Other robots read this robot's heading from a ring of light under its camera, and this part encloses that light and carries the camera. Its datum is the roof it stands on, at the camera's axis. On the roof lies a round circuit board with LEDs, 45 mm across and 1.6 mm thick, loose until this part holds it down. Two M2.5 × 20 screws, 11.5 mm to the left and right, come up through the roof, which is 3 mm thick, and need 4 mm of thread in the camera's 36 mm square box above. Board and roof share a 3.4 mm hole 11.5 mm ahead of the axis, for setting direction. The camera's plug and lead pass through a 13 mm hole in the middle. A hand may press down with 100 N from above. The robots work indoors, and 20 parts a year are needed.

The screws set the height: 20 mm less 3 mm of roof and 4 mm of thread leaves 13 mm. The part is a cup of that height, 49 mm across, turned over the LEDs.

White ABS lets light through when thin and spreads it, so the wall is 1.2 mm and glows all round. If that wall alone took the 100 N, its 180 mm² would see about 0.6 MPa. The top is 2.8 mm thick, as the camera's box stands on it.

Three posts, 6 mm across, reach down to the board and press it on the roof. Two of them guide the screws. The front one ends in a 3 mm peg through the board and into the roof, so the colours cannot be fitted facing the wrong way. The cup is printed solid, standing on its top, so wall and posts rise without supports.

The part in CadQuery (millimetres):

```python
"""Light collar. A thin white cup over the LEDs, which glows; it carries the camera."""

import cadquery as cq

LEAD = 0.4  # lead-in and edge break
CLEAR = {2: 2.2, 2.2: 2.4, 2.5: 2.8, 2.9: 3.2, 3: 3.4, 4: 4.5}  # clearance holes
PEG_D = 3
PCB_T = 1.6
MAST_SEAT_T = 3
LIGHT_D, LIGHT_H, LIGHT_WALL, LIGHT_TOP_T = 49, 13, 1.2, 2.8
CAMERA_WAY_D = 13
LIGHT_POST_D = 6
LIGHT_POSTS = [(-11.5, 0), (11.5, 0)]
LIGHT_PEG = (0, -11.5)

inside = LIGHT_H - LIGHT_TOP_T
cavity = cq.Workplane("XY").circle(LIGHT_D / 2 - LIGHT_WALL).extrude(inside)
posts = (  # they hold the light board down
    cq.Workplane("XY", origin=(0, 0, PCB_T))
    .pushPoints([*LIGHT_POSTS, LIGHT_PEG])
    .circle(LIGHT_POST_D / 2)
    .extrude(inside - PCB_T)
)
peg = (
    cq.Workplane("XY", origin=(*LIGHT_PEG, PCB_T))
    .circle(PEG_D / 2)
    .extrude(-(PCB_T + MAST_SEAT_T - LEAD))
    .faces("<Z")
    .edges()
    .chamfer(LEAD)
)

collar = (
    cq.Workplane("XY")
    .circle(LIGHT_D / 2)
    .extrude(LIGHT_H)
    .faces(">Z")
    .edges()
    .chamfer(LEAD)
    .cut(cavity)
    .union(posts)
    .union(peg)
    .faces(">Z")
    .workplane(origin=(0, 0, LIGHT_H))
    .hole(CAMERA_WAY_D)
    .pushPoints(LIGHT_POSTS)
    .hole(CLEAR[2.5])
)

result = collar
```
